Please design the pole plate that stands between the two ring coils of a small stepper motor. Two lie back to back, one turned over about the y axis, and one piece must serve both places: 4,000,000 a year.

Datum: motor axis, with the plate's back at z = 0.

- Rotor: 10 mm across, 16 poles.
- Opposite pole plate: its inner face is 4.6 mm above yours. Its eight claws stand at 28.125° from x and every 45° on; yours must stand midway between them, with the same shape.
- Coil former: bore radius 6.4, moulded round both plates. Its terminal block, 11.4 wide, crosses your plane from y = -8.6 outward.
- Housing: steel, bore 26.6, with a window 14.8 wide at -y that must key the plate.

The plate carries the coil's flux to the rotor and to the housing. The air is damp.

The plate has to conduct flux and take sharp bends, so I stamp it from 0.6 mm DC01 in a progressive die and zinc plate it against damp.

The claws start at 5.625°, midway between the opposite ones. Turned over, the same piece has them at -5.625°, so the two coils end up 11.25° apart without a second tool.

Their faces stand at radius 5.3, 0.3 mm off the rotor. Each claw tapers from 2.6 to 1 mm: wide at the root, where all its flux passes, yet about 0.5 mm from its neighbours. At 3.4 mm high it stops 1.2 short of the opposite plate. The disc's hole is 13.7 across, and each root reaches 0.6 into it before it bends, which keeps the bend clear of the disc.

The disc is 26.5 across, close to the housing's wall. Two horns, 14.6 over their sides, key in the window, and an 11.6 cutout passes the terminal block. The plastic runs through two 2 mm holes and locks the plate.

The model, in CadQuery:

```python
"""Middle pole plate."""

import math

import cadquery as cq

PUNCH_R = 0.4  # corners of stamped outlines
POLE_T, POLE_D = 0.6, 26.5
CLAWS, CLAW_R, CLAW_H = 8, 5.3, 3.4
CLAW_ROOT_W, CLAW_TIP_W, CLAW_BEND, CLAW_RELIEF = 2.6, 1, 0.35, 0.3
STEP_ANGLE = 360 / (4 * CLAWS)
MIDDLE_CLAW_TURN = STEP_ANGLE / 2
CUTOUT_W, CUTOUT_Y = 11.6, -8.3  # room for the terminal blocks
HORN_X, HORN_Y = 7.3, -12.1  # horns key the pole plates in the window
PILOT_D = 2
PILOT_R = 10


def claw(thickness, radius, root):
    """A claw that leaves the sheet along +x and bends up; root: its flat length before x = 0."""
    outer = thickness + radius
    s = math.sqrt(0.5)
    bend = (
        cq.Workplane("XZ")
        .moveTo(-root, 0)
        .lineTo(0, 0)
        .threePointArc((outer * s, outer - outer * s), (outer, outer))
        .lineTo(radius, outer)
        .threePointArc((radius * s, outer - radius * s), (0, thickness))
        .lineTo(-root, thickness)
        .close()
        .extrude(CLAW_ROOT_W / 2, both=True)
    )
    tip_z = outer + CLAW_H - radius
    blade = (
        cq.Workplane("YZ", origin=(radius, 0, 0))
        .polyline([
            (-CLAW_ROOT_W / 2, outer),
            (CLAW_ROOT_W / 2, outer),
            (CLAW_TIP_W / 2, tip_z),
            (-CLAW_TIP_W / 2, tip_z),
        ])
        .close()
        .extrude(thickness)
    )
    return bend.union(blade)


POLE_ROOT_R = CLAW_R + POLE_T + CLAW_BEND
POLE_NOTCH_R = POLE_ROOT_R + 2 * CLAW_RELIEF


def pole_blank():
    horn_root_y = -math.sqrt((POLE_D / 2) ** 2 - HORN_X**2)
    return (
        cq.Workplane("XY")
        .moveTo(HORN_X, horn_root_y)
        .threePointArc((0, POLE_D / 2), (-HORN_X, horn_root_y))
        .lineTo(-HORN_X, HORN_Y)
        .lineTo(-CUTOUT_W / 2, HORN_Y)
        .lineTo(-CUTOUT_W / 2, CUTOUT_Y)
        .lineTo(CUTOUT_W / 2, CUTOUT_Y)
        .lineTo(CUTOUT_W / 2, HORN_Y)
        .lineTo(HORN_X, HORN_Y)
        .close()
        .extrude(POLE_T)
        .edges("|Z")
        .fillet(PUNCH_R)
    )


turn = MIDDLE_CLAW_TURN

pilots = (
    cq.Workplane("XY")
    .pushPoints([(-PILOT_R, 0), (PILOT_R, 0)])
    .circle(PILOT_D / 2)
    .extrude(POLE_T)
)
notch = cq.Workplane("XY").circle(POLE_NOTCH_R).extrude(POLE_T)

# the claws' roots reach past the notch into the plate
inward_claw = claw(POLE_T, CLAW_BEND, 3 * CLAW_RELIEF).rotate((0, 0, 0), (0, 0, 1), 180).val()
claws = (
    cq.Workplane("XY")
    .polarArray(POLE_ROOT_R, turn, 360, CLAWS)
    .eachpoint(lambda loc: inward_claw.moved(loc))
)

result = pole_blank().cut(pilots).cut(notch).union(claws)
```
